- Last gear of a slow drive that turns a wiping pad at up to 70 rpm, both ways.
- Shaft: hexagon 11 across flats. A 13.5 collar supports the gear's lower face (height 0), and a retaining ring sits at height 7.6.
- Mating pinion: 12 teeth, module 1, 20 degrees, profile shift +0.35, 8 high from height 0, at 28.5 centres. The ratio is 3.75.
- Torque on the shaft: 1.15 N m in work, 1.7 N m at a stall.
- Closed, greased case with 26.5 of radius round the shaft; on one side the motor's mount stands in to 24.2.
- It should run quietly and cheaply at 100,000 a year.

A ratio of 3.75 on 12 teeth gives 45. The centres are the standard 28.5, so the pinion's +0.35 shift is answered with -0.35 here. The tips then reach radius 23.15, which clears the motor's mount by about 1 mm and the case by more.

At 1.7 N m the teeth carry 1.7 / 0.0225 = 76 N. Over 7.5 of face that is about 27 MPa at the root, which nylon bears at this speed. PA6 is tough under stalls, runs quietly in grease and comes out of the mould with finished teeth, so no cutting is needed.

A solid disc 7.5 thick would sink and warp as it cools. Pockets from both faces leave a 2 mm web in the middle, with six 1.6 ribs from hub to rim. The hexagonal hole is 0.1 over the shaft's size and has a lead-in at its lower end. At 7.5 high, the gear has 0.1 of play under the ring.

The model, in build123d:

```python
"""Output gear."""

import math
from build123d import *

PAD_X = 69
SKIN = 2
RIB = 1.3
MODULE, GEAR_TEETH, PINION_TEETH, SHIFT = 1, 45, 12, 0.35
WORM_MODULE = 0.7
WORM_TEETH = 48
WORM_R = 3.5
LEAD_ANGLE = math.degrees(math.asin(WORM_MODULE / (2 * WORM_R)))  # 5.7 degrees; the worm that drives the pinion sets the pinion's place, and so the angle of the mesh
AXIAL_MODULE = WORM_MODULE / math.cos(math.radians(LEAD_ANGLE))
MOTOR_Y = 38
CLUSTER_Y = MOTOR_Y - WORM_R - AXIAL_MODULE * WORM_TEETH / 2
CLUSTER = (PAD_X + math.sqrt((MODULE * (GEAR_TEETH + PINION_TEETH) / 2) ** 2 - CLUSTER_Y ** 2), CLUSTER_Y)
MESH_ANGLE = math.degrees(math.atan2(CLUSTER_Y, CLUSTER[0] - PAD_X))
GEAR_H = 7.5
GEAR_FLATS = 11
CUT = Mode.SUBTRACT


def tan(degrees):
    return math.tan(math.radians(degrees))


def polar(r, degrees, about=(0, 0)):
    return about[0] + r * math.cos(math.radians(degrees)), about[1] + r * math.sin(math.radians(degrees))


def lead_ins(places, d, z, way):
    """Chamfers at the mouths of holes of size d that open at height z, upward (1) or downward (-1)."""
    radii = d / 2 - 0.1, d / 2 + 0.5
    with Locations(*[(x, y, z - 0.2 * way) for x, y in places]):
        Cone(*radii[::way], 0.6, mode=CUT)


def hexagon(across):
    with BuildSketch() as section:
        RegularPolygon(across / 2, 6, major_radius=False)
    return section.sketch


def toothed(module, teeth, shift, backlash, first):
    """The outline of a 20 degree involute gear with a tooth at the angle first."""
    pitch = module * teeth / 2
    ground, tip, root = pitch * math.cos(math.radians(20)), pitch + module * (1 + shift), pitch - module * (1.25 - shift)

    def involute(r):
        a = math.acos(min(1, ground / r))
        return math.tan(a) - a

    def half(r):
        return math.degrees((module * (math.pi / 2 + 2 * shift * tan(20)) - backlash) / (2 * pitch) + involute(pitch) - involute(r))

    start, edges = max(ground, root), []
    radii = start, (start + tip) / 2, tip
    for k in range(teeth):
        a, b = first + 360 * k / teeth, first + 360 * (k + 1) / teeth
        edges += [Edge.make_three_point_arc(*[polar(r, a + way * half(r)) for r in radii]) for way in (-1, 1)]
        edges.append(Edge.make_line(polar(tip, a - half(tip)), polar(tip, a + half(tip))))
        edges.append(Edge.make_three_point_arc(polar(start, a + half(start)), polar(root if start > root + 0.05 else root - 0.05, (a + b) / 2), polar(start, b - half(start))))
    return Face(Wire(edges))


rim, hub = MODULE * GEAR_TEETH / 2 - 4, GEAR_FLATS / 2 + 3
with BuildPart() as gear:
    extrude(toothed(MODULE, GEAR_TEETH, -SHIFT, 0.1, MESH_ANGLE), GEAR_H, dir=(0, 0, 1))
    with BuildSketch() as pockets:
        Circle(rim)
        Circle(hub, mode=CUT)
        with PolarLocations(rim / 2 + 2, 6):
            Rectangle(rim, RIB + 0.3, mode=CUT)
    extrude(pockets.sketch, (GEAR_H - SKIN) / 2, mode=CUT)
    extrude(pockets.sketch.moved(Pos(0, 0, GEAR_H)), -(GEAR_H - SKIN) / 2, mode=CUT)
    extrude(hexagon(GEAR_FLATS + 0.1), GEAR_H, mode=CUT)
    lead_ins([(0, 0)], GEAR_FLATS + 0.6, 0, -1)

result = gear.part
```
